One pole of a 13.8 kV switch turns on this live part, which also feeds the fuse below it. The datum is the middle of a post insulator's end face: x outward, y up, z along the switch's shaft. The insulator has M10 threads at z ±23 mm. Two blades, each 40 mm wide and 6 mm thick with round ends, lie 10 mm apart either side of z 0 and swing on a 10 mm pin at x 55. A spring presses them inward with 77 N, and the current crosses there. The fuse clip is bolted on with one M10 bolt and nut at y −95; it holds the fuse's axis 50 mm in front of its own back, and that axis must lie at x 58. The load is 84 A. 120 a year.

The part is a pad with a tongue standing square on it. Milled from solid, most of the block would become chips, and a brazed joint would sit in the current path. So I cast it in one piece by the lost-wax process, in brass.

The pad is 72 wide, 146 long and 8 thick, which puts the clip's back at x 8 and the fuse at x 58. At the insulator's bolts it keeps (72 − 22) × 8 = 400 mm², or 0.2 A/mm² at 84 A. The tongue is 44 wide and 10 thick, with a round end about the pin. The blade ends stay about 20 mm clear of the bolt heads.

The back and both sides of the tongue carry about 0.4 mm of stock and are ground flat, because the back seats on the insulator and the blades rub on the tongue. The holes are drilled afterwards and the part is silver plated.

The model, in build123d:

```python
"""Hinge terminal. Carries the blades on its tongue and the upper fuse clip on its pad."""

from build123d import *

PAD_T = 8
INSULATOR_H = 175
INSERT_BOLTS = 46
PAD_W = 72
BLADE_X = 230
TONGUE_T = 10
TONGUE_X = BLADE_X - INSULATOR_H
PIVOT_HOLE = 10.1
TONGUE_ROOT = 20
CAST_STOCK = 0.42
UPPER_CLIP_Y = -95
CLEAR = {5: 5.5, 6: 6.6, 8: 9, 10: 11, 12: 13.5, 16: 17.5, 20: 22}  # clearance holes
X = Vector(1, 0, 0)
UP = (Align.CENTER, Align.CENTER, Align.MIN)
BOTH = (-1, 1)


def block(xs, ys, zs, mode=Mode.ADD):
    """A box between limits."""
    with Locations((min(xs), min(ys), min(zs))):
        Box(*(abs(b - a) for a, b in (xs, ys, zs)), align=Align.MIN, mode=mode)


def rod(d, way, length, *starts, mode=Mode.ADD):
    """A cylinder from each start along way."""
    with Locations(*(Plane(start, z_dir=way).location for start in starts)):
        Cylinder(d / 2, length, align=UP, mode=mode)


def drill(d, way, depth, *starts):
    rod(d, way, depth, *starts, mode=Mode.SUBTRACT)


def pierce(d, *points):
    """Holes right through, along z."""
    with Locations(*points):
        Hole(d / 2)


def terminal_pad(part, ys):
    """Adds the plate to a terminal's tongue; x = 0 on its insulator."""
    with BuildSketch(Plane.YZ.offset(-CAST_STOCK)) as sketch, Locations((sum(ys) / 2, 0)):
        RectangleRounded(ys[1] - ys[0], PAD_W, 10)
    extrude(sketch.sketch, PAD_T + CAST_STOCK)
    fillet(part.faces().filter_by(Axis.X).sort_by(Axis.X)[1].inner_wires()[0].edges(), 2)


def ground_terminal(casting):
    """The casting with its back and both sides of its tongue ground, drilled for the insulator's bolts."""
    add(casting)
    block((-CAST_STOCK, 0), (-200, 200), (-PAD_W, PAD_W), Mode.SUBTRACT)
    for side in BOTH:
        block((TONGUE_ROOT, INSULATOR_H), (-PAD_W, PAD_W), (side * TONGUE_T / 2, side * TONGUE_T), Mode.SUBTRACT)
        drill(CLEAR[10], X, PAD_T, (0, 0, side * INSERT_BOLTS / 2))


def hinge_casting():
    with BuildPart() as part:
        with BuildSketch():
            Rectangle(TONGUE_X, 44, align=(Align.MIN, Align.CENTER))
            with Locations((TONGUE_X, 0)):
                Circle(22)
        extrude(amount=TONGUE_T / 2 + CAST_STOCK, both=True)
        terminal_pad(part, (UPPER_CLIP_Y - 16, 35))
    return part.part


with BuildPart() as part:
    ground_terminal(hinge_casting())
    pierce(PIVOT_HOLE, (TONGUE_X, 0))
    drill(CLEAR[10], X, PAD_T, (0, UPPER_CLIP_Y, 0))

result = part.part
```
